Where the supply lead leaves a window robot, the hole needs a soft lining. It should keep splashes out and stop the lead from chafing or kinking at the edge. Another part takes the pull.

The lead is round, 4 mm thick. The hole is split across: the upper half, in the top shell, has radius 3.5, and the lower half, in the chassis, has radius 3.3 and stops 1.5 below the lead's axis. From there up to the axis the shell's straight sides, about 7 apart, close the hole. The shell is lowered on last.

Measured outward along the lead from the wall's inner face, the chassis half is about 4 mm deep and the shell half about 2.4. Inside, a clamp stands 2.3 mm behind that face. The top of its foot lies 4.2 below the lead's axis and begins 0.9 behind the face. Outside is an open notch, 13.4 wide.

The lead is bent in every direction in use, outdoors as well. 50,000 a year.

Since the hole is split, the grommet can be a closed ring that comes on the lead and is laid in the lower half. The shell then traps it. TPE is soft enough to seal and moulds without a cure, parted along the axis with a slide for the bore.

The barrel is 7 mm across: it fills the upper half and is squeezed by 0.2 on the radius in the lower one. With a 4 mm bore, 1.3 to 1.5 of rubber lies between lead and edge.

Two flanges hold it lengthwise, 4.6 apart, so the 4 mm wall drops in easily. The inner one is 8.8 across and ends 2 behind the wall's face, 0.3 short of the clamp. Underneath, the clamp's foot squeezes its edge by 0.2, which the soft rubber takes. The outer one is 8.4 across and runs out in a tapered sleeve.

The sleeve is there against kinking. A short cone, which reaches only about 3 beyond the wall, less than one lead diameter, and ends at a square bore edge, would stop chafing at the wall but let the lead kink. So the sleeve reaches 20 beyond the wall, five lead diameters. Its rubber thins from 2.2 to 0.8, which spreads the bend, and the bore's edge is rounded by 0.6 at its mouth.

About 7 of the sleeve stands out past the shell's end, and 4 past the cloth, which is the robot's end; against a window frame it bends aside with the lead. The lead's route in the assembly turns off 3.4 beyond the wall, which is now inside the sleeve. The lead's designer is asked to run it straight for 20 beyond the wall before its first bend.

The part in FreeCAD (millimetres):

```python
"""Lead grommet. Along Z, outward from the inner face of the notch's wall."""

import math

import FreeCAD as App
import Part
from FreeCAD import Vector

LEAD_D = 4
TONGUE_W = 6.6
TONGUE_X = (-130.6, -126.4)
SLEEVE_REACH, MOUTH_R = 5 * LEAD_D, 0.6  # the sleeve's reach beyond the wall keeps the lead from kinking

r, groove, bore = TONGUE_W / 2, TONGUE_X[1] - TONGUE_X[0] + 0.3, LEAD_D / 2
tip = TONGUE_X[1] - TONGUE_X[0] + SLEEVE_REACH

points = [(bore, tip - MOUTH_R), (bore, -2), (r + 1.1, -2), (r + 1.1, -0.1), (r + 0.2, -0.1), (r + 0.2, groove), (r + 0.9, groove), (r + 0.9, groove + 1.4), (bore + 0.8, tip), (bore + MOUTH_R, tip)]
outline = Part.makePolygon([Vector(x, 0, z) for x, z in points])
k = MOUTH_R * (1 - math.sqrt(0.5))
mouth = Part.Arc(Vector(bore + MOUTH_R, 0, tip), Vector(bore + k, 0, tip - k), Vector(bore, 0, tip - MOUTH_R))
section = Part.Face(Part.Wire(outline.Edges + [mouth.toShape()]))
grommet = section.revolve(Vector(0, 0, 0), Vector(0, 0, 1), 360)

result = Part.makeSolid(grommet.Shells[0])
Part.show(result)
```
